Two of the four rotors on a 41 g indoor quadcopter turn anticlockwise seen from above, and each needs this propeller, 400,000 a year in all. It goes on a plain 0.8 mm motor shaft whose end stands 5.5 mm above the flat top of the motor housing; from that top, everything beyond the hub must stay at least 2 mm up, to pass over the canopy when the arms fold, and nothing may rise above 12 mm. Apart from the low arm hinges, the body comes within 22.6 mm of the axis in flight, and when folded the next rotor's axis is only 14 mm away at the same height. It must lift 0.10 N at about 21,000 rpm with no more than 0.6 mN m, run up to 26,600 rpm, and survive hitting furniture and fingers.

A large disc needs the least power, and the body's distance sets it: I take 46 mm across, which overlaps the body by only 0.4 mm. Two blades rather than three, because folded neighbours 14 mm apart must lie side by side.

Seen from above, the blade is widest, 6.2 mm, at 14 mm radius. Its angle falls from 38° at the hub to 16° at 18.5 mm, since the outer part moves faster. It is 0.8 mm thick in the middle and about 0.5 mm at the edges over most of its length, and more toward the tip, where the outline trims more off the section. Whether it gives 0.10 N within the torque has to be tested.

Polypropylene bends on a hit where a stiffer plastic would crack. It is injection moulded between two plates, since nothing on the twisted blades is undercut.

The bore is 0.7 mm for the 0.8 mm shaft, so it holds by its press fit alone. It is blind and 4.6 mm deep: the shaft's end sets the height, with the hub 0.9 mm clear of the housing.

CAD program (CadQuery, mm):

```python
"""Propeller CCW. z = 0 is the hub's underside, 0.9 mm above the top of the motor housing.

POD_TOP (that top), MOTOR_TOP and PROP_Z are heights above the ground on which the craft stands."""

import math
import cadquery as cq

WALL = 1
POD_TOP = 27.7
SHAFT_D = 0.8
SHAFT_OUT = 6.5
MOTOR_TOP = POD_TOP - WALL
PROP_Z, PROP_H = 28.6, 5.9
SPINNER_D, SPINNER_FROM, PROP_STEM_D, DIMPLE = 3.5, 2.4, 2.7, (0.8, 0.5)
PROP_BORE, PROP_SEAT = 0.7, MOTOR_TOP + SHAFT_OUT - PROP_Z
PROP_R = 23
PLANFORM = [(1.2, 2.4), (5, 4.1), (8, 5.3), (11.5, 6.1), (14, 6.2), (17, 5.7), (20, 4.5), (22, 2.8)]  # radius, width
STATIONS = [(1.1, 3.2, 38, 4.2), (6.9, 5.6, 30, 3.7), (12.7, 6.8, 23, 3.3), (18.5, 5.8, 16, 3), (24.3, 3.6, 12, 2.8)]  # radius, width seen from above before PLANFORM trims it, pitch angle, height
BLADE_T, BLADE_EDGE, CAMBER = 0.8, 0.45, 0.04


def blade_line(station, lift=0, edge=0):
    """Trailing edge, middle and leading edge of a blade's cambered section."""
    _, chord, angle, height = station
    rise, stretch = chord / 2 * math.tan(math.radians(angle)), 1 / math.cos(math.radians(angle))
    return (-chord / 2, height - rise + edge * stretch), (0, height + CAMBER * chord + lift * stretch), (chord / 2, height + rise + edge * stretch)


def blade():
    sections = []
    for station in STATIONS:
        upper, lower = (blade_line(station, s * BLADE_T / 2, s * BLADE_EDGE / 2) for s in (1, -1))
        section = (
            cq.Workplane("YZ", origin=(station[0], 0, 0))
            .moveTo(*upper[0])
            .threePointArc(upper[1], upper[2])
            .lineTo(*lower[2])
            .threePointArc(lower[1], lower[0])
            .close()
        )
        sections.append(section.val())
    planform = (
        cq.Workplane("XY")
        .spline([(r, -w / 2) for r, w in PLANFORM] + [(PROP_R, 0)] + [(r, w / 2) for r, w in reversed(PLANFORM)])
        .close()
        .extrude(PROP_H + 2)
    )
    return cq.Workplane(obj=cq.Solid.makeLoft(sections)).intersect(planform)


propeller = (
    cq.Workplane("XZ")
    .polyline([(0, 0), (PROP_STEM_D / 2, 0), (PROP_STEM_D / 2 + 0.04, SPINNER_FROM), (SPINNER_D / 2, SPINNER_FROM + 0.4), (SPINNER_D / 2, PROP_H - 0.3), (SPINNER_D / 2 - 0.3, PROP_H), (0, PROP_H)])
    .close()
    .revolve(360, (0, 0), (0, 1))
    .union(blade())
    .union(blade().rotate((0, 0, 0), (0, 0, 1), 180))
    .faces("<Z").workplane(origin=(0, 0, 0))
    .cskHole(PROP_BORE, SHAFT_D + 0.5, 90, PROP_SEAT)
    .faces(">Z").workplane(origin=(0, 0, PROP_H))
    .hole(DIMPLE[0], DIMPLE[1])
)

result = propeller
```
